This pin links a push rod to the tilting base of a prosthetic ankle. Measure from the middle of the base. The rod's bronze eye is 10 mm wide with a 12.1 mm bore, and swings about 19° one way and 15° the other on the pin. It sits in a 10.4 mm slot. On both sides the base, of soft titanium that yields at 275 MPa, has 12.00 mm holes running out to its faces at 15 mm. Beyond those faces there is free room to 20 mm from the middle. The rod pushes with 7.8 kN at every step and 10.2 kN at overload. The pin must neither wander sideways nor turn in the base, and it goes in from one side after the rod is in place. The joint is greased and covered. We build 2,400 a year.

A bronze eye rocking under 7.8 kN wants a hard, smooth journal, so the pin is 420 stainless, turned, hardened to 55 HRC and ground. At overload the bending is 5.1 kN x 7.6 mm = 39 N m, which is 230 MPa in a 12 mm section. That is light work for this steel.

The soft base decides how the pin is held. A heavy press fit would strain the titanium round the holes before any load came. The shank is therefore 12.01 mm, 0.01 over the hole, which is only enough to stop it from turning.

Sideways hold comes from shape instead. A head of 14.5 x 1.5 mm rests on one face. At the other end a groove, 11 mm in diameter and 15.2 to 16.3 mm from the middle, takes a wire snap ring just outside the base. The relief under the head lets the grinding wheel run out, and a 0.5 mm chamfer leads the far end through the holes.

The part in FreeCAD (millimetres):

```python
"""Cam pin. Its head and a wire ring keep it in the base."""

import FreeCAD as App
import Part
from FreeCAD import Vector

LUG_HALF = 15
CAM_D = 12
PIN_HEAD_D = 14.5
PIN_RELIEF = (11.4, 1.2)
CAM_HEAD_T, CAM_END, CAM_GROOVE = 1.5, 17.8, (11, 15.2, 16.3)  # diameter, from, to: for a wire ring DIN 7993 A 12
CAM_GRIP = 0.01
CHAMFER = 0.5


def cylinder(d, start, end):
    """A round piece on the z axis, from start to end."""
    return Part.makeCylinder(d / 2, end - start, Vector(0, 0, start))


relief_d, relief_w = PIN_RELIEF
groove_d, groove_start, groove_end = CAM_GROOVE
pin_d = CAM_D + CAM_GRIP

head = cylinder(PIN_HEAD_D, -LUG_HALF - CAM_HEAD_T, -LUG_HALF)
relief = cylinder(relief_d, -LUG_HALF, relief_w - LUG_HALF)
shank = cylinder(pin_d, relief_w - LUG_HALF, groove_start)
groove = cylinder(groove_d, groove_start, groove_end)
collar = cylinder(pin_d, groove_end, CAM_END - CHAMFER)
tip = Part.makeCone(pin_d / 2, pin_d / 2 - CHAMFER, CHAMFER, Vector(0, 0, CAM_END - CHAMFER))

result = head.multiFuse([relief, shank, groove, collar, tip]).removeSplitter()
Part.show(result)
```
